- Lets a machine-tending robot push a milling machine's sliding door by its handle, which it meets 60 mm beyond the robot's tool face.
- Datum: the tool face is z 0, z pointing away from the robot.
- It mounts in a slot in the side of the tool adapter, a disc 68 mm across, reaching from z −5.5 to 12. The slot is 16.2 mm wide, open at both ends, and its flat floor lies 31.7 mm from the tool axis. One M6 thread stands in the floor at z 5.5; the screw is M6 x 16.
- Behind z −6.5 is the fixed side of a force sensor, 75 mm across. Touching it would spoil the reading.
- Push: 50 N at the tip, in any direction across the bar. Coolant splashes.
- The arm is collaborative: people may stand beside it while it moves.
- 5,000 a year.

A plain bar does this job, so I saw it from 16 x 8 mm flat stock in 6061-T6, mill its edges round and drill one hole. Black anodising guards it against coolant.

Left as sawn, every edge would be sharp, and the bar stands 58 mm out of the adapter on an arm that moves beside people. So its edges are rounded to 2 mm, also those beside the adapter, where the bar stands 6.7 mm out of the slot. Only the edges on the slot's floor are merely deburred, for its walls are just 1.3 mm high and would find no flat side to hold on a 2 mm round. These edges stay square up to z 11, so that the cutter runs out inside the slot. The side with the square edges must lie on the floor.

The 16 mm width fits the slot with 0.1 mm a side. The stock must be drawn, and ordered at 16.1 mm wide at most: extruded flats may come 0.25 mm over, too wide for the slot. The slot's walls stop the bar from turning, which is why a single M6 screw is enough.

The bar is 74 mm long. It starts at z −4, 2.5 mm short of the sensor's fixed side, and ends at z 70, 10 mm past the handle. The hole lies 9.5 mm from its upper end.

The weakest section is at the 6.6 mm hole, where 9.4 x 8 mm is left. A push of 50 N at the tip bends it there with 50 × 64.5 mm = 3.2 N m, or about 35 MPa with the outer edges rounded, far below the alloy's yield.

CAD program (build123d, mm):

```python
"""Door bar. Here z points toward the robot, against the brief's z, and z 0 is the bar's upper end, at the brief's z -4.
BAR_TOP and BAR_SCREW_Z count from the tool face, also toward the robot."""

import functools
import math
from build123d import *

BAR = (16, 8, 74)
BAR_TOP = 4
BAR_SCREW_Z = -5.5
BAR_ROUND = 2
BAR_SQUARE = 15  # from the upper end, the length over which the edges on the slot's floor stay square
METRIC = {2: (0.4, 2.4, 3.8, 1.5), 2.5: (0.45, 2.9, 4.5, 2), 3: (0.5, 3.4, 5.5, 2.5), 4: (0.7, 4.5, 7, 3), 5: (0.8, 5.5, 8.5, 4), 6: (1, 6.6, 10, 5)}
UNDER = (Align.CENTER, Align.CENTER, Align.MAX)


def tan(angle):
    return math.tan(math.radians(angle))


def radial(r, angles, z):
    """Places on a barrel, their z pointing outward."""
    return [Rot(0, 0, a) * Pos(r, 0, z) * Rot(0, 90, 0) for a in angles]


def outline(corners):
    """A closed outline as steps (x, y, radius of the arc that leads there, + to the left). A corner's third number is its radius, or if negative its chamfer."""
    steps = []
    for before, corner, after in zip(corners[-1:] + corners[:-1], corners, corners[1:] + corners[:1]):
        at, size = Vector(*corner[:2]), corner[2] if len(corner) > 2 else 0
        if not size:
            steps.append((at.X, at.Y, 0))
            continue
        back, on = ((Vector(*p[:2]) - at).normalized() for p in (before, after))
        leg = -size if size < 0 else size / tan(back.get_angle(on) / 2)
        a, b = at + back * leg, at + on * leg
        steps += [(a.X, a.Y, 0), (b.X, b.Y, math.copysign(size, on.cross(back).Z) if size > 0 else 0)]
    return steps


def section(corners, plane=Plane.XZ):
    steps = outline(corners)
    with BuildSketch(plane) as sketch:
        with BuildLine():
            for a, b in zip(steps[-1:] + steps[:-1], steps):
                if b[2]:
                    RadiusArc(a[:2], b[:2], -b[2])
                else:
                    Line(a[:2], b[:2])
        make_face()
    return sketch.sketch


def turned(corners):
    with BuildPart() as body:
        revolve(section(corners), Axis.Z)
    return body.part


def cut(feature, places=(Pos(),)):
    with Locations(*places):
        add(feature, mode=Mode.SUBTRACT)


def point_length(d):
    return d / 2 / tan(70)


@functools.cache
def drilled(d, depth):
    return turned([(0, 0), (d / 2, 0), (d / 2, -depth), (0, -depth - point_length(d))])


with BuildPart() as free_end:  # rounded all round
    with Locations((0, 0, -BAR_SQUARE)):
        Box(BAR[0], BAR[1], BAR[2] - BAR_SQUARE, align=UNDER)
    fillet(free_end.edges().sort_by(Axis.Z)[:8], BAR_ROUND)

with BuildPart() as bar:
    Box(BAR[0], BAR[1], BAR_SQUARE, align=UNDER)
    fillet(bar.edges().sort_by(Axis.Z)[4:].sort_by(Axis.Y)[:-3], BAR_ROUND)  # all but those on the slot's floor, at +y
    add(free_end.part)
    cut(drilled(METRIC[6][1], BAR[1]), radial(BAR[1] / 2, [270], BAR_SCREW_Z - BAR_TOP))

result = bar.part
```
